- The front cover of a scrubber's lower steering column. It hides the electronics and carries the forward lamps and sensors.
- Datum: x rearward from the rear axle, y from the centreline, z from the floor.
- Steel frame behind it: flat face at x -1040, with fixing holes at y ±84, z 520 and 660. Four separate ABS posts, 20 across and 61 long, are glued to the cover's inner face and take the screws that come through these holes.
- Rear cover: meets it at x -1044, where it is 292 wide.
- Upper column: joint at z 792, with a notch 144 wide up to z 833. The frame's 3 mm steel flange lies under the notch's roof, down to z 830. Two 14 mm screw heads point down from it at x -1054, y ±44, and reach z 825.6.
- Headlight: 154 × 42, centred at z 329.
- Four ultrasonic sensors in 16 mm holes at y ±60 and ±94, z 420; one infrared window of 14 at z 462, looking forward and up.
- A lidar looks out below z 262.
- Splashes and bumps, 0 to 40 °C.
- 300 a year.

This is a shell more than half a metre high, needed 300 times a year. An injection mould of that size isn't justified, so I vacuum form it in ABS on a simple tool and rout the edges and openings. The wall is 3 mm.

Forming asks for draft and soft corners. The sides widen by 11 mm over 210 of depth, about 3°, and reach 292 just where the rear cover begins, with a 1 mm seam. Edges are rounded by 8.

The nose stands forward to x -1132. That gives the four ultrasonic sensors an upright face, and the ledge above it slopes so that the infrared window looks up at a person. The lower edge is trimmed at z 266, above the lidar's view.

At the top a tongue fills the upper column's notch. Two 22 mm holes in its roof make room for the screw heads. The front face has no fixing holes, because the panel is held from behind.

The part in FreeCAD (millimetres):

```python
"""Nose panel."""

import math
import FreeCAD as App
import Part
from FreeCAD import Vector

X, Y, Z = Vector(1, 0, 0), Vector(0, 1, 0), Vector(0, 0, 1)
SIDES = (-1, 1)


def tan(a): return math.tan(math.radians(a))


def outline(plane, points, inset=0.0):
    """A wire on the plane through corners (x, y) or (x, y, radius), drawn smaller all round by inset."""
    area = sum(a[0] * b[1] - b[0] * a[1] for a, b in zip(points, [*points[1:], points[0]]))
    points = list(points) if area > 0 else list(points)[::-1]
    corners = []
    for before, here, after in zip([points[-1], *points], points, [*points[1:], points[0]]):
        at = Vector(here[0], here[1], 0)
        a = (at - Vector(before[0], before[1], 0)).normalize()
        b = (Vector(after[0], after[1], 0) - at).normalize()
        turn = math.atan2(a.cross(b).z, a.dot(b))
        at = at + Z.cross(a + b) * (inset / (1 + a.dot(b)))
        r = here[2] - math.copysign(1, turn) * inset if len(here) > 2 and here[2] else 0
        r = max(r, 0)
        run = r * abs(math.tan(turn / 2))
        middle = at + (b - a).normalize() * (r / math.cos(turn / 2) - r)
        corners.append((at - a * run, middle, at + b * run))
    edges = []
    for (start, middle, end), (following, _, _) in zip(corners, [*corners[1:], corners[0]]):
        if (end - start).Length > 1e-6:
            edges.append(Part.Arc(start, middle, end).toShape())
        if (following - end).Length > 1e-6:
            edges.append(Part.LineSegment(end, following).toShape())
    wire = Part.Wire(edges)
    wire.Placement = plane
    return wire


def oblong(x0, x1, y0, y1, r=0):
    return [(x0, y0, r), (x1, y0, r), (x1, y1, r), (x0, y1, r)]


def across(half):
    """The corners of one side, and the same across x = 0."""
    return [*half, *((-x, y, *r) for x, y, *r in half[::-1] if x)]


def side(y): return App.Placement(Vector(0, y, 0), App.Rotation(X, 90))  # sketch in x, z


def front(x): return App.Placement(Vector(x, 0, 0), App.Rotation(Y, Z, X))  # sketch in y, z


def rod(d, start, way, length):
    return Part.makeCylinder(d / 2, length, start, way)


def tapered(*sections):
    """A straight loft through wires."""
    return Part.makeLoft(list(sections), True, True)


def dimple(x, points, depth, wall=0.0, slope=28):
    """A shallow recess with sloping sides in a moulded face that looks to -x."""
    grow = wall * tan(slope / 2)
    return tapered(outline(front(x + wall + depth), points, depth / tan(slope) - grow),
                   outline(front(x + wall - 1), points, -1 / tan(slope) - grow))


def hole(at, along, d, depth):
    return rod(d, at - along, along, depth + 2)


COLUMN_HALF = 146
COLUMN_SEAM = -1045
TONGUE_HALF, NOTCH_TOP = 70, 833  # the lower column reaches into a notch of the upper one
PANEL_WALL = 3
NOSE_X, PANEL_TOP = -1132, 790


def nose_body(w=0):
    """The lower column's front panel, with the nose."""
    profile = [(-1000, 230), (-1088, 230), (-1120, 300, 120), (NOSE_X, 368, 150), (NOSE_X, 451, 8), (-1104, 473, 8),
               (-1104, 700, 400), (-1096, 786, 100), (-1076, 860), (-1000, 860)]

    def face(x, half, more):
        return outline(front(x), across([(half, 200), (half, PANEL_TOP + more, 24), (TONGUE_HALF + more, PANEL_TOP + more, 4),
                                         (TONGUE_HALF + more, NOTCH_TOP - 4.5 + more, 10)]), w)

    body = Part.Face(outline(side(-200 + w), profile, w)).extrude(Vector(0, 400 - 2 * w, 0))
    body = body.common(tapered(face(-1200, COLUMN_HALF - 8, -3), face(-990, COLUMN_HALF + 3, 2))).Solids[0]
    # the front's rim: up both sides and around the tongue
    rim = [e for e in body.Edges if e.CenterOfMass.x < -1070 and (abs(e.CenterOfMass.y) > 50 or e.CenterOfMass.z > 800)]
    body = body.makeFillet(8 - w, rim)
    return body.cut(dimple(NOSE_X, oblong(-32, 32, 378, 418, 12), 9, w, 60))


WEB_T = 3
SLAB_SCREWS_AT = [Vector(-1054, s * 44, NOTCH_TOP - WEB_T) for s in SIDES]
NOSE_LOW = 266
NOSE_SONAR_AT = [Vector(NOSE_X, s * y, 420) for s in SIDES for y in (60, 94)]
HEADLIGHT_LOW, HEADLIGHT_TOP, HEADLIGHT_HALF = 308, 350, 77
HEADLIGHT_OPENING = oblong(-HEADLIGHT_HALF, HEADLIGHT_HALF, HEADLIGHT_LOW, HEADLIGHT_TOP, 4)
INFRARED_AT, INFRARED_WAY = Vector(NOSE_X + 14, 0, 462), Vector(-22, 0, 28).normalize()
NOSE_HOLES = ([hole(at, X, 16, PANEL_WALL) for at in NOSE_SONAR_AT]
              + [hole(INFRARED_AT, INFRARED_WAY * -1, 14, PANEL_WALL)]
              + [hole(at + X * 2, Z * -1, 22, PANEL_WALL + 2) for at in SLAB_SCREWS_AT])

panel = nose_body().common(Part.makeBox(COLUMN_SEAM + 1200, 400, NOTCH_TOP - NOSE_LOW, Vector(-1200, -200, NOSE_LOW)))
panel = panel.cut(nose_body(PANEL_WALL))
panel = panel.cut(Part.Face(outline(front(-1200), HEADLIGHT_OPENING)).extrude(Vector(200, 0, 0)))
for tool in NOSE_HOLES:
    panel = panel.cut(tool)

result = panel
Part.show(result)
```
